This cover closes a palm-sized folding drone and steadies its four arm hinges. 50,000 a year.

Datum: midway between the hinges, at ground level; x to the tail, z up, mm.
- Hinge posts, 6 thick at the foot and 5.8 at the top, at x ±31, y ±26.5. Tops at z 47.7 (front) and 22.7 (rear), each with a 3.7 bore, 3.6 deep, and a 2 mm hole on through its floor.
- Round each post a wave washer, 8 across, lies on the arm at z 46 or 21. Hold it at 0.5 high; it pushes back with 17 N.
- Hull towers with 2 mm holes: (-55, ±21.5, 43.5) and (20.8, ±21.8, 21).
- Switch plunger at (-16, 0, 44), travel 0.25, worked from above.
- Barometer on the main board at (-6, 12, 39): hold a foam pad on it, 6 x 5 and 4 thick, squeezed to 3.4.
- Battery: slides out at the tail; its end plate is 34.6 wide and reaches z 32.8.
- Edges below the rim: nose cap at z 48.8, ahead of x -64.2; hull at z 46.1 under the wings and 21 under the rear shoulders.
- Light strip, face 22.7 x 3.9, at (8.5, 0, 51.4), falling 4° to the tail.
- Stay 63 clear of the rear rotor axes (74.3, ±86.3), and below z 53 within 62 of the front ones (-74.3, ±86.3).
- Landing: 5 N upward, 76 from a hinge.

The hinges decide this part: a landing puts 5 x 76 = 380 N mm on a post, so its top needs a hold. One ABS moulding with 1.2 mm walls does that and forms the skin.

Over each post stands an 8 mm sleeve that takes the top 1.2 mm of it. Inside the sleeve a 3.55 mm boss enters the post's bore and seats on its floor. That seat, not the screw's torque, sets the washer's 0.5 mm gap. A thread-forming screw comes up through the post into the boss. Four more bosses meet the hull towers.

The button is a tab cut free from the skin, so it needs no extra piece. Its neck is 4 mm wide and 1 mm thick, and a stem ends 0.3 mm above the plunger. Bending it 0.55 mm takes about 2 N (3EI/L³ with 8.5 mm length), besides the switch's own force.

The strip gets a window with a flat seat behind it. The rim steps down from wings to rear shoulders, and the sockets and bosses all point down, so the part leaves a two-part mould.

The part in CadQuery (millimetres):

```python
"""Top cover."""

import math
import cadquery as cq

WALL = 1.2
DRAFT = 0.6
SEAM = 0.2
FAR = 120  # reach of cutters
PILOT_D = 1.35
PILOT_DEPTH = 5.6
BOSS_D = 3.9
WELL_D = 3.7
LEAD_IN = 0.3
HINGE_X, HINGE_Y, FRONT_Z, REAR_Z = 31, 26.5, 46, 21
RING_D = 13.4
RING_H = 7
POST_D = 6
POST_PLAY = 0.15
POST_SEAT = -1.9
SLEEVE_D = 8
WASHER_GAP = 0.5
CROWN = [(-82, 49.6), (-72, 51.7), (-60, 52.6), (-40, 52.8), (-15, 52.5), (5, 51.7), (20, 50.5), (32, 49.2), (40, 47.8), (45, 45.2), (47.7, 40.5), (49.3, 33), (50.2, 26)]
CROWN_SIDE = (22, 0.8, 2.5)  # so far out, the crown lies so much lower and ends so much sooner
BEVEL_ROWS = [(-84, 14, 49.3, 30), (-64, 14.5, 52.2, 30), (-40, 14.6, 52.4, 30), (-15, 14.3, 52.2, 27), (10, 13.3, 51.1, 23), (28, 12.3, 49.5, 18), (41, 11, 47.3, 19), (54, 9, 42.5, 24)]  # x, y, z, slope
SKIRT_Y, SKIRT_Z, SKIRT_LEAN = 19.2, 34.3, 3
TAIL_CORNER, TAIL_LEAN = [(33, SKIRT_Y), (48.5, 13.5)], 10
WING_CROWN = [(-83, 49), (-72, 51.3), (-60, 52.2), (-46, 52.4), (-34, 52.1), (-22, 50.9), (-10, 48.8)]
WING_SIDE = (36, 2.1, 0)
WING_PLAN = [(-13.4, 17), (-25, 32.5), (-46, 32, "arc"), (-64, 28.5), (-77.2, 13), (-78.5, 0, "arc")]
NOSE_X, NOSE_TOP, WING_END = -64, 49, -15.2
SHOULDER_PLAN = [(48.4, 8), (47.6, 17.5), (39, 32.5), (24, 32.5), (13.4, 17.2)]
SHOULDER_Z, SHOULDER_SLOPE, SHOULDER_BLEND = 31.3, 13, 2
TAIL_R, BACK_R, WING_R, SHOULDER_R, SHOULDER_CORNER = 8, 2, 1.2, 0.8, 1.6
GROOVES, GROOVE = (28.4, 30.1, 31.8), (0.75, 0.5)
FRONT_RIM, REAR_RIM = FRONT_Z + 0.3, REAR_Z + 0.3
RIM = [(-FAR, NOSE_TOP), (NOSE_X - 0.2, NOSE_TOP), (NOSE_X, FRONT_RIM), (WING_END, FRONT_RIM), (WING_END + 0.7, SKIRT_Z), (10.4, SKIRT_Z), (13.1, REAR_RIM), (FAR, REAR_RIM)]
BUTTON_X, BUTTON_D, BUTTON_NECK, BUTTON_ROOT, BUTTON_SLOT = -15, 7.4, 4, -7.5, 0.7
BUTTON_T, STEM_X, STEM_D, STEM_GAP = 1, -16, 2.4, 0.3
STRIP_X, STRIP_Z, STRIP_TILT, STRIP, STRIP_DEPTH, STRIP_FLANGE = 8.5, 51.4, 4, (23, 4.2), 1.6, 1.2
FRONT_TOWER, REAR_TOWER, TOWER_CORES = (-55, 21.5, 43.5), (20.8, 21.8, REAR_Z), (6.7, 11)
TAIL_Y, TAIL_X = 17.4, 46
DECK_Z = 31.3
DECK_T = 1.7
CORNER_X = 17.8
BOARD = (66, 30, 1)
BOARD_Z = 38
BAROMETER = (-6, 12)
BAROMETER_PAD = (6, 5, 4)
PAD_SQUEEZE = 0.6
SWITCH = (6, 3.6, 5)
CORNERS = [(-1, -1, FRONT_Z), (-1, 1, FRONT_Z), (1, -1, REAR_Z), (1, 1, REAR_Z)]
DECK_TOP = DECK_Z + DECK_T


def tan(degrees):
    return math.tan(math.radians(degrees))


def whole(half):
    """A counter-clockwise outline from its +y half, which runs from the tail to the nose."""
    return half + [(x, -y, *rest) for x, y, *rest in reversed(half) if y]


def oblong(x0, x1, y0, y1):
    return [(x0, y0), (x1, y0), (x1, y1), (x0, y1)]


def inset(points, d):
    """A counter-clockwise outline with every side moved in by d."""
    moved = []
    for a, b, c in zip(points[-1:] + points, points, points[1:] + points[:1]):
        m, n = (cq.Vector(p[1] - q[1], q[0] - p[0]).normalized() for p, q in ((a, b), (b, c)))
        step = (m + n) * (d / (1 + m.dot(n)))
        moved.append((b[0] + step.x, b[1] + step.y, *b[2:]))
    return moved


def prism(points, z0, z1, slope=DRAFT):
    """An outline of straight sides that holds at z0 and narrows by its draft toward z1."""
    ends = [
        cq.Wire.makePolygon([cq.Vector(x, y, z) for x, y in inset(points, d)], close=True)
        for z, d in ((z0, 0), (z1, (z1 - z0) * tan(slope)))
    ]
    return cq.Workplane(obj=cq.Solid.makeLoft(ends, True))


def along(points, x0, x1):
    """An outline in y and z, drawn from x0 to x1."""
    return cq.Workplane("YZ", origin=(x0, 0, 0)).polyline(points).close().extrude(x1 - x0)


def pin(x, y, d, z0, z1, slope=DRAFT):
    """A round boss or hole that is d across at z0 and narrows toward z1."""
    return (
        cq.Workplane("XZ", origin=(x, y, 0))
        .polyline([(0, z0), (d / 2, z0), (d / 2 - (z1 - z0) * tan(slope), z1), (0, z1)])
        .close()
        .revolve(360, (0, 0, 0), (0, 1, 0))
    )


def bar(p, q, width):
    """The outline of a rib from p to q."""
    side = cq.Vector(p[1] - q[1], q[0] - p[0]).normalized() * (width / 2)
    return [(a[0] + s * side.x, a[1] + s * side.y) for a, s in ((p, -1), (q, -1), (q, 1), (p, 1))]


def outside(p, q, z, lean, d=0):
    """What lies beyond the plane through the level edge p to q of a counter-clockwise outline, leaning in by lean and moved in by d."""
    out = cq.Vector(q[1] - p[1], p[0] - q[0]).normalized() * math.cos(math.radians(lean)) + cq.Vector(0, 0, math.sin(math.radians(lean)))
    origin = cq.Vector(p[0], p[1], z) - out * d
    return cq.Workplane(cq.Plane(origin=origin, normal=out)).rect(4 * FAR, 4 * FAR).extrude(4 * FAR)


def trim(body, *tools):
    """Cuts each tool away on the left and the right."""
    for tool in tools:
        body = body.cut(tool).cut(tool.mirror("XZ"))
    return body


def pair(shape):
    """A feature on the right side and its twin on the left."""
    return shape.mirror("XZ", union=True)


def pilot(x, y, z, depth=PILOT_DEPTH):
    """The hole for a thread-forming screw with its lead-in, from z up."""
    mouth = z - 0.01
    return pin(x, y, PILOT_D, mouth, z + depth).union(pin(x, y, PILOT_D + 2 * LEAD_IN, mouth, z + LEAD_IN + 0.1, 45))


def vault(crown, side, d):
    """What lies under a crown line that droops to both sides, moved in by d."""
    y, droop, sooner = side
    line = inset([*crown[::-1], (crown[0][0] - 10, crown[0][1] - 3), (crown[-1][0] + 1, 10)], d)[: len(crown)]
    body = cq.Workplane("XZ", origin=(0, y, 0))
    for k in (1, 0, 1):
        points = [(x - k * sooner * max(x, 0) / crown[-1][0], z - k * droop) for x, z in line]
        body = (
            body.spline(points)
            .lineTo(points[-1][0], 15)
            .lineTo(points[0][0], 15)
            .close()
            .workplane(offset=y)
        )
    return body.loft()


def bevels(d):
    """What lies under the two long bevels beside the top panel."""
    rows = []
    for x, y, z, slope in BEVEL_ROWS:
        z -= d / math.cos(math.radians(slope))
        low, high = z - (25 - y) * tan(slope), z + (y - 2) * tan(slope)
        points = [(25, 10), (25, low), (2, high), (-2, high), (-25, low), (-25, 10)]
        rows.append(cq.Wire.makePolygon([cq.Vector(x, *p) for p in points], close=True))
    return cq.Workplane(obj=cq.Solid.makeLoft(rows))


def wing_block(d):
    """The wings' outline, moved in by d, as a block that narrows upward; a point marked "arc" is the middle of an arc between its neighbours."""
    z0, z1, slope = FRONT_RIM - 1, 60, 1
    points = inset(whole(WING_PLAN), d)
    block = cq.Workplane(origin=(0, 0, z0)).rect(2 * FAR, 2 * FAR).extrude(z1 - z0)
    for a, b, c in zip(points[-1:] + points, points, points[1:] + points[:1]):
        if len(b) > 2:
            arc = cq.Edge.makeThreePointArc(cq.Vector(*a), cq.Vector(*b[:2]), cq.Vector(*c))
            center = arc.arcCenter()
            block = block.intersect(pin(center.x, center.y, 2 * arc.radius(), z0, z1, slope))
        elif len(c) == 2:
            block = block.cut(outside(b, c, z0, slope))
    return block


def shoulder_plan(d=0):
    points = inset(whole(SHOULDER_PLAN), d)
    return cq.Sketch().polygon(points + points[:1]).vertices(">Y or <Y").fillet(SHOULDER_CORNER - d)


def shoulder_block(d):
    """The shoulders' outline, moved in by d, as a block that narrows upward."""
    z0, height = REAR_RIM - 2, 20.7
    top = shoulder_plan(d + height * tan(1)).moved(cq.Location(cq.Vector(0, 0, height)))
    return cq.Workplane(origin=(0, 0, z0)).placeSketch(shoulder_plan(d), top).loft(ruled=True)


def cover_skin(d=0):
    """The top cover as a solid: back, wings and rear shoulders, moved in by d."""
    head = wing_block(d)

    back = trim(
        vault(CROWN, CROWN_SIDE, d).intersect(bevels(d)),
        outside(TAIL_CORNER[0], (0, SKIRT_Y), SKIRT_Z, SKIRT_LEAN, d),
        outside(*TAIL_CORNER[::-1], SKIRT_Z, TAIL_LEAN, d),
    )
    if not d:
        back = back.edges().filter(lambda e: e.geomType() == "LINE" and e.positionAt(0.5).x > 0).fillet(TAIL_R)

        def beside_bevel(e):
            p = e.positionAt(0.5)
            return p.z > DECK_Z and p.x > NOSE_X and abs(p.y) > BEVEL_ROWS[2][1] + 0.5 and abs(e.tangentAt(0.5).z) < 0.5

        back = back.edges().filter(beside_bevel).fillet(BACK_R)
    back = back.cut(along(oblong(-FAR, FAR, 0, FAR), -FAR, NOSE_X + 4).cut(head))
    back = back.cut(along(oblong(-FAR, FAR, 0, DECK_Z), SHOULDER_PLAN[2][0], FAR))

    wings = vault(WING_CROWN, WING_SIDE, d).intersect(head)
    if not d:
        wings = wings.edges().filter(lambda e: e.positionAt(0.5).z > FRONT_RIM - 0.9).fillet(WING_R)

    edge = SHOULDER_PLAN[2:4]
    shoulders = trim(shoulder_block(d), outside(*edge, SHOULDER_Z, 90 - SHOULDER_SLOPE, d))
    if not d:
        shoulders = (
            shoulders.edges()
            .filter(lambda e: e.BoundingBox().zmin > REAR_RIM and abs(e.positionAt(0.5).y) > SKIRT_Y)
            .fillet(SHOULDER_R)
        )

    skin = back.union(wings).union(shoulders)
    if not d:

        def above_shoulder(e):
            p = e.positionAt(0.5)
            return (
                SKIRT_Z - 0.2 <= p.z <= SKIRT_Z + 1
                and CORNER_X <= p.x <= TAIL_X - 1
                and TAIL_CORNER[1][1] < abs(p.y) < SKIRT_Y + 0.1
            )

        skin = skin.edges().filter(above_shoulder).fillet(SHOULDER_BLEND)
    return skin


def strip_plane(z):
    """A workplane at the height z over the tilted seat of the light strip."""
    place = cq.Location(cq.Vector(STRIP_X, 0, STRIP_Z), cq.Vector(0, 1, 0), STRIP_TILT)
    return cq.Workplane(cq.Plane(place)).workplane(offset=z)


def strip_window():
    grow = 2 * (STRIP_DEPTH + 1) * tan(STRIP_TILT + 1)
    return (
        strip_plane(-STRIP_DEPTH)
        .slot2D(*STRIP)
        .workplane(offset=STRIP_DEPTH + 1)
        .slot2D(STRIP[0] + grow, STRIP[1] + grow)
        .loft(ruled=True)
    )


def tail_mouth():
    """The battery's way through the cover's tail."""
    return along([(-TAIL_Y - 1.9, 0), (TAIL_Y + 1.9, 0), (TAIL_Y + 0.1, DECK_TOP + SEAM), (-TAIL_Y - 0.1, DECK_TOP + SEAM)], SHOULDER_PLAN[2][0] - 2, FAR)


def hinge_socket():
    """The rear right socket: a ring that takes the post's top and presses the wave washer, a rib to the wall, and the screw's boss."""
    top = 2 * RING_H
    return (
        pin(0, 0, SLEEVE_D, WASHER_GAP, top, -DRAFT)
        .union(prism(oblong(-2, 2, 0, RING_D / 2), WASHER_GAP + 0.2, top, -DRAFT))
        .cut(pin(0, 0, POST_D, WASHER_GAP, top, DRAFT))
        .cut(pin(0, 0, POST_D + 0.5, WASHER_GAP, WASHER_GAP + LEAD_IN, 45))
        .union(pin(0, 0, WELL_D - POST_PLAY, POST_SEAT, top, -DRAFT))
    )


def hinge_place(shape, sx, sy, z):
    shape = shape.translate((HINGE_X, HINGE_Y, z))
    if sx < 0:
        shape = shape.mirror("YZ")
    if sy < 0:
        shape = shape.mirror("XZ")
    return shape


roof = cover_skin(WALL / 2)
under_rim = cq.Workplane("XZ").polyline(RIM + [(FAR, -FAR), (-FAR, -FAR)]).close().extrude(FAR, both=True)
cover = cover_skin().cut(cover_skin(WALL)).cut(under_rim).cut(tail_mouth())
for x in GROOVES:
    y = SHOULDER_PLAN[2][1]
    cover = cover.cut(pair(prism(oblong(x - GROOVE[0] / 2, x + GROOVE[0] / 2, y - GROOVE[1], y + 1), REAR_RIM - 1, SKIRT_Z, -DRAFT)))

# screw bosses
for x, y, z in (FRONT_TOWER, REAR_TOWER):
    cover = cover.union(pair(pin(x, y, BOSS_D - 0.2, z, 56, -DRAFT).intersect(roof.union(pin(x, y, 2 * BOSS_D, z - 1, z + 4, 0)))))
x, y, z = REAR_TOWER
cover = cover.union(pair(prism(bar((x, y), (x - 2.2, y + 1.6), 1.6), z + 1, 40, -DRAFT).intersect(roof)))
for (x, y, z), depth in zip((FRONT_TOWER, REAR_TOWER), TOWER_CORES):
    cover = cover.cut(pair(pilot(x, y, z, depth)))
for sx, sy, z in CORNERS:
    x, y = sx * HINGE_X, sy * HINGE_Y
    room = roof.union(pin(x, y, POST_D, z + POST_SEAT - 1, z + 2, 0))
    cover = cover.union(hinge_place(hinge_socket(), sx, sy, z).intersect(room))
    cover = cover.cut(pilot(x, y, z + POST_SEAT, PILOT_DEPTH if sx < 0 else TOWER_CORES[1]))

# a tube carries the foam that lies on the barometer
foot = BOARD_Z + BOARD[2] + BAROMETER_PAD[2] - PAD_SQUEEZE
tube = pin(*BAROMETER, BAROMETER_PAD[1], foot, 56, -DRAFT).cut(pin(*BAROMETER, BAROMETER_PAD[1] - 1.9, foot, 56, DRAFT))
cover = cover.union(tube.intersect(roof))

# power button: a tab cut free on three sides; its neck is thinned, and its stem reaches down to the switch
neck = prism(oblong(BUTTON_X + BUTTON_D / 4, BUTTON_ROOT, -BUTTON_D / 2, BUTTON_D / 2), NOSE_TOP, 56, 0)
cover = cover.cut(neck.intersect(cover_skin(BUTTON_T)))
cover = cover.union(pin(STEM_X, 0, STEM_D, BOARD_Z + BOARD[2] + SWITCH[2] + STEM_GAP, 56, -1).intersect(roof))
reach = BUTTON_ROOT - BUTTON_X
slit = (
    cq.Sketch()
    .circle(BUTTON_D / 2 + BUTTON_SLOT)
    .push([(reach / 2, 0)])
    .rect(reach, BUTTON_NECK + 2 * BUTTON_SLOT)
    .reset()
    .circle(BUTTON_D / 2, mode="s")
    .push([((reach + 1) / 2, 0)])
    .rect(reach + 1, BUTTON_NECK, mode="s")
    .reset()
)
cover = cover.cut(cq.Workplane(origin=(BUTTON_X, 0, NOSE_TOP)).placeSketch(slit).extrude(6))

# its sunk ring and bar, by which the finger finds it
mark = (
    cq.Sketch()
    .circle(BUTTON_D / 2 - 1)
    .circle(BUTTON_D / 2 - 1.7, mode="s")
    .push([(-BUTTON_D / 2, 0)])
    .rect(BUTTON_D, 2.2, mode="s")
    .reset()
    .push([(-(BUTTON_D / 2 - 0.8) / 2, 0)])
    .rect(BUTTON_D / 2 - 0.8, 0.7)
    .reset()
)
cover = cover.cut(cq.Workplane(origin=(BUTTON_X, 0, CROWN[4][1] - 0.25)).placeSketch(mark).extrude(1))

# seat and window of the light strip
seat = strip_plane(-STRIP_DEPTH).slot2D(STRIP[0] + 2 * STRIP_FLANGE, STRIP[1] + 2 * STRIP_FLANGE).extrude(STRIP_DEPTH - WALL / 2)
cover = cover.union(seat).cut(strip_window())

result = cover
```
